A thin steel strip covers the top of a linear axis. At each end of the carriage something soft must wipe it and press it back onto its magnets.

- Strip: 89 wide, polished, passing underneath at up to 5 m/s in both directions.
- Holder: a pocket in the plastic end cap, open downward. Its mouth is 88.6 x 5.6, narrowing to 88.3 x 5.2 at the roof. The mouth is 7.7 above the strip, and the roof 23.5.
- No screws or glue: crews replace it by hand.
- It must not scratch the strip, and should keep it lightly oiled.
- Dust and chips, -10 to 60 °C.
- 600 a year, plus spares.

Wiping, pressing and oiling in one piece points to felt soaked in oil. A rubber lip would wipe, but it would run dry at 5 m/s.

The piece is a plain block, 89 x 24.5 and 6 thick, cut from sheet on a steel-rule die. That tool is cheap, and spares cost little. Its corners have a radius of 1, which suits the die and eases the felt into the pocket.

Against the mouth the felt is 0.4 too wide and 0.4 too thick, and the pocket tightens toward its roof. Squeezed on every side, it stays in without glue and still pulls out by hand. From roof to strip there is 23.5, so a height of 24.5 presses it down by 1 mm. Nearly 16 mm sit in the pocket and about 8 stand free, short enough not to fold over when the carriage reverses.

CAD program (build123d, mm):

```python
"""Strip felt. As cut, before the strip presses it; its origin is the middle of the edge that lies in the pocket."""

from build123d import *

ridge_z = 166
cap_l = 104
cap_z = 164
cap_h = 33
cap_fall = 4.5
cap_wall = 3
felt_t, felt_r, felt_press = 6, 1, 1  # an oiled felt behind the cap's nose wipes the strip and presses it back on the magnets
strip_w, strip_t = 89, 0.3
felt_x = cap_l - cap_wall - felt_t
felt_top = cap_h - cap_wall - (felt_x + felt_t / 2) * cap_fall / cap_l
felt_h = round(felt_top + cap_z - ridge_z - strip_t + felt_press, 1)

with BuildPart() as felt:
    with BuildSketch():
        with Locations((0, -felt_h / 2)):
            RectangleRounded(strip_w, felt_h, felt_r)
    extrude(amount=felt_t)

result = felt.part
```
